Between a servo motor's rear bearing and its magnetic position sensor, a spacer turns with the shaft, passes the clamping force from the sensor's rotor to the bearing's inner ring and keeps the motor's stray field away from the sensor. Measured from the bearing's rear face, the sensor's rotor, 30 mm in diameter, begins at 8 mm; the shaft there is 16.98 mm, the bearing's inner ring is 25 mm in bore and 33.6 mm outside, and the fixed parts round it leave a 44 mm opening. It runs at 3,000 rpm and about 100 °C, and 3,000 are needed a year.

Steel would lead the shaft's stray flux straight into the sensor. Brass C360 does not, and it turns easily from bar.

The length is the 8 mm between the two faces, and the 17 mm bore slides on the shaft. The outside is 31 mm. That covers the sensor rotor's 30 mm face and presses only on the bearing's inner ring, since it stays inside that ring's 33.6 mm and cannot rub on the bearing's shield.

All edges have 0.5 mm chamfers, which keep burrs off the clamped faces. On the bearing side the corner of the ring's bore takes off at least 1 mm, so the contact runs from 27 mm diameter at best out to 30 mm, a band at most 1.5 mm wide. Two flat parallel faces are all that the clamping needs, so the part is a plain ring.

CAD program (FreeCAD, mm):

```python
"""Resolver spacer."""

import FreeCAD as App
import Part
from FreeCAD import Vector

LEAD_IN = 0.5
REAR_BEARING, REAR_SEAT = (25, 52, 15, 7.9), 266  # 6205
REAR_SEAT_END = REAR_SEAT + REAR_BEARING[2]
RESOLVER_START = 289
RESOLVER_BORE = 17
SPACER_D = 31


def band(inner, outer, z0, z1):
    """A plain ring between two diameters."""
    base = Vector(0, 0, z0)
    return Part.makeCylinder(outer / 2, z1 - z0, base).cut(Part.makeCylinder(inner / 2, z1 - z0, base))


inner = RESOLVER_BORE
outer = SPACER_D
length = RESOLVER_START - REAR_SEAT_END
edge = LEAD_IN

part = band(inner, outer, 0, length)
part = part.makeChamfer(edge, [e for e in part.Edges if isinstance(e.Curve, Part.Circle)])

result = part
Part.show(result)
```
